- Underside of a flooding drone wing, 1,500 mm across. Aim: under 0.4 kg.
- Datum: distance aft of the leading edge, and span from the middle.
- Ribs at 107, 321, 535 and 749 mm each side; carbon spar bars, bonded to the skin, along 63 and 82 aft. The wing's underside is flat from 28 to 250 aft, and rises 15° toward the nose.
- M4 wing bolts: 47 aft at ±57 and ±100.2; 157 aft at ±100.2.
- Aileron brackets: M2 at 190 and 222 aft, ±101 and ±315.
- One 6 mm cable at 178 aft, 70 left.
- Four servos, 40 x 20 x 38 mm and 54.5 over their ears, pass through the ribs at 107 and 535, about 116 aft. Their ears lie on the ribs' inboard faces, so they draw inboard first. They must come out from below, through openings with taped covers that lap 4 mm all round.
- Lift is up to 70 N in level flight. Salt water inside and out.
- Two a year.

For two wings a year I want no mould. The shape curves in one direction only, so flat sheet can be cut by laser with all its holes and then rolled.

Mass sets the thickness. At 0.3 mm the skin weighs about 0.28 kg; at 0.5 mm it would be 0.47 kg, over the aim. The ribs and spar bars back it. I choose 5052-H32, which rolls without cracking and stands salt water well, and paint it. Carbon that touches it in salt water would corrode it, so glass scrim in the glue keeps the spar bars off the skin.

From the nose it runs 11 mm straight at 15°, turns through a 53 mm radius, and stays flat for 222 mm. One piece covers the whole span, so no joint crosses the middle, where the wing is bolted.

Four openings of 59 x 70 mm let the servos out. Their 3 mm corners avoid sharp starts for cracks. The bolts get 4.5 mm holes, the bracket screws 2.2, and the cable 8.

CAD program (FreeCAD, mm):

```python
"""Lower skin."""

import math
import FreeCAD as App
import Part
from FreeCAD import Vector

CLEAR = {2: 2.2, 3: 3.4, 4: 4.5}
SPAN = 1500
SKIN = 0.3
NOSE_R = 4.5
NOSE_FLAT = 11
LOWER_RISE, LOWER_R, LOWER_FLAT = 15, 53, 222
RIB = 1.6
RIB_PITCH = 214
RIB_SPANS = [RIB_PITCH * (k + 0.5) for k in range(4)]
SERVO_RIBS = RIB_SPANS[0::2]
HATCH_U, HATCH_WIDTH, HATCH_LAP = (87, 146), 70, 4  # the wing servos come out through these
SADDLE_U = (47, 157)
BLOCK_SIDE = 12
BLOCK_X = RIB_SPANS[0] - RIB / 2 - BLOCK_SIDE / 2
BOLT_X = 57
LOOM_HOLE_AT = (178, 70)
LOOM_HOLE = 8
CORNER_R = 3
HANGER_SPANS = [s - 6 for s in RIB_SPANS[:2]]
HANGER_SCREWS = (190, 222)


def polar(radius, angle):
    return Vector(radius * math.cos(math.radians(angle)), radius * math.sin(math.radians(angle)), 0)


def trace(start, heading, legs, side=0):
    """Start, middle and end of each leg of a path of straights and (radius, turn) arcs, moved to its left by side."""
    here, runs = Vector(start), []
    for leg in legs:
        if isinstance(leg, tuple):
            radius, turn = math.copysign(leg[0], leg[1]), leg[1]
            centre = here + polar(radius, heading + 90)
            runs.append([centre + polar(radius - side, heading - 90 + turn * f) for f in (0, 0.5, 1)])
            heading += turn
            here = centre + polar(radius, heading - 90)
        else:
            runs.append([here + polar(leg * f, heading) + polar(side, heading + 90) for f in (0, 0.5, 1)])
            here = here + polar(leg, heading)
    return runs


def draw(start, heading, legs, side=0):
    """Gives the edges of such a path, and its two ends."""
    runs = trace(start, heading, legs, side)
    edges = []
    for leg, (first, middle, last) in zip(legs, runs):
        if isinstance(leg, tuple):
            edges.append(Part.Arc(first, middle, last).toShape())
        else:
            edges.append(Part.LineSegment(first, last).toShape())
    return edges, (runs[0][0], runs[-1][-1])


def strip(path, thickness):
    """The section of a sheet that lies on the left of a path."""
    near, near_ends = draw(*path)
    far, far_ends = draw(*path, thickness)
    start, end = [Part.LineSegment(a, b).toShape() for a, b in zip(near_ends, far_ends)]
    return Part.Face(Part.Wire(near + [end] + far[::-1] + [start]))


NOSE = Vector(NOSE_R, LOWER_R - (LOWER_R - NOSE_R) * math.cos(math.radians(LOWER_RISE)) + NOSE_FLAT * math.sin(math.radians(LOWER_RISE)), 0)
LOWER_PATH = (NOSE + polar(NOSE_R, -90 - LOWER_RISE), -LOWER_RISE, (NOSE_FLAT, (LOWER_R, LOWER_RISE), LOWER_FLAT))
HATCHES = [(sum(HATCH_U) / 2, side * (span - RIB / 2 - HATCH_LAP - HATCH_WIDTH / 2)) for span in SERVO_RIBS for side in (-1, 1)]


def round_opening(u, x, diameter):
    return Part.makeCylinder(diameter / 2, 100, Vector(u, -50, x), Vector(0, 1, 0))


def hatch_opening(u, x):
    length = HATCH_U[1] - HATCH_U[0]
    box = Part.makeBox(length, 100, HATCH_WIDTH, Vector(u - length / 2, -50, x - HATCH_WIDTH / 2))
    return box.makeFillet(CORNER_R, [e for e in box.Edges if e.BoundBox.YLength > 99])


def lower_skin_openings():
    openings = [round_opening(u, side * x, CLEAR[4]) for u, x in (*[(u, BLOCK_X) for u in SADDLE_U], (SADDLE_U[0], BOLT_X)) for side in (-1, 1)]
    openings += [round_opening(u, side * span, CLEAR[2]) for u in HANGER_SCREWS for span in HANGER_SPANS for side in (-1, 1)]
    openings.append(round_opening(*LOOM_HOLE_AT, LOOM_HOLE))
    openings += [hatch_opening(u, x) for u, x in HATCHES]
    return openings


path = LOWER_PATH
thickness = SKIN
width = SPAN
openings = lower_skin_openings()

section = strip(path, thickness).translated(Vector(0, 0, -width / 2))
sheet = section.extrude(Vector(0, 0, width))

result = sheet.cut(openings)
Part.show(result)
```
